- Carrier for the controls in the sloped face of a robot's head; 200 a year.
- Datum: x from the centreline, s up the slope from its lower front edge.
- Head: 3 mm ABS with an opening 389 × 169 mm centred at s = 114. This part lies under its edge, in a space 438 mm wide.
- Frame flanges under it: x = 192 to 214 on both sides, s = 58 to 172.
- Touchscreen: glass 223 × 125 at s = 122, four fixing lugs at ±126, ±50 from its centre.
- Camera: 12 mm round at s = 42.
- Push buttons: 19 mm, at x = −165, s = 102 and 156.
- Card reader: 52 × 40 at x = 153, s = 128; metal must not cover it.
- A 3 mm black front sheet is bonded on top, so nothing may stand proud.
- Load: a hand leans on the screen with 100 N.

The hand's load has to go from the screen to the frame, past the plastic head. A flat aluminium plate under the opening does that: 424 × 176 × 2 mm, overlapping the opening by 17.5 mm at the sides and 3.5 mm above and below.

Clinch studs pressed in from the front end flush, so the front sheet lies flat. Four at x = ±204 fix the plate to the frame; four more hold the screen's lugs.

Half the load, 50 N, acts 78 mm inboard of each frame fixing. The weakest section crosses the camera's hole, where 38 mm of width remains: 3.9 N·m on 25 mm³ is 156 MPa, under a yield of about 190, and the screen's body helps.

The openings leave 0.5 mm round the glass and 10 mm round the reader, whose field needs a gap in the metal. For the reader 1.5 mm is too little: a closed aluminium edge so near its coil acts as a shorted turn and cancels most of the field. So that opening is 72 × 60 mm, and before the plate is made, the reader must be tried in it. A web of 5 mm remains beside the screen's opening, and 116 mm of width above and below the reader's, far more than at the camera. The larger opening also bares 60 mm of the joint at x = 124, where the front sheet meets the bezel round the glass. A bead of neutral-cure silicone, laid from behind before the reader goes in, keeps spills out there. The outline is laser-cut; the stud holes are drilled, since the studs need a close hole.

The part in build123d (millimetres):

```python
"""Console plate."""

from build123d import *

FASCIA_S = 114
SCREEN_W, SCREEN_H, SCREEN_S = 223, 125, 122
EYE_S, EYE_D = 42, 12
BUTTONS, BUTTON_D = ((-165, 102), (-165, 156)), 19
READER_AT, READER_SIZE = (153, 128), (52, 40, 6)
READER_CLEAR = 10  # all round; a closed metal edge nearer the coil cancels its field
CONSOLE_SIZE, CONSOLE_T = (424, 176, 6), 2
CONSOLE_STUDS = [(x, s) for x in (-204, 204) for s in (75, 155)]
SCREEN_STUDS = [(x, SCREEN_S + s) for x in (-126, 126) for s in (-50, 50)]
SCREEN_OPENING = (SCREEN_W + 1, SCREEN_H + 1, 1.5)


def face_plate(size, opening):
    """The plate's outline, with the openings for screen, camera and buttons."""
    with BuildSketch() as plate:
        with Locations((0, FASCIA_S)):
            RectangleRounded(*size)
        with Locations((0, SCREEN_S)):
            RectangleRounded(*opening, mode=Mode.SUBTRACT)
        with Locations((0, EYE_S)):
            Circle(EYE_D / 2 + 0.2, mode=Mode.SUBTRACT)
        with Locations(*BUTTONS):
            Circle(BUTTON_D / 2 + 0.15, mode=Mode.SUBTRACT)
    return plate.sketch


with BuildPart() as plate:
    with BuildSketch():
        add(face_plate(CONSOLE_SIZE, SCREEN_OPENING))
        with Locations(READER_AT):
            RectangleRounded(READER_SIZE[0] + 2 * READER_CLEAR, READER_SIZE[1] + 2 * READER_CLEAR, 2, mode=Mode.SUBTRACT)
        with Locations(*CONSOLE_STUDS, *SCREEN_STUDS):
            Circle(4 / 2, mode=Mode.SUBTRACT)
    extrude(amount=CONSOLE_T)

result = plate.part
```
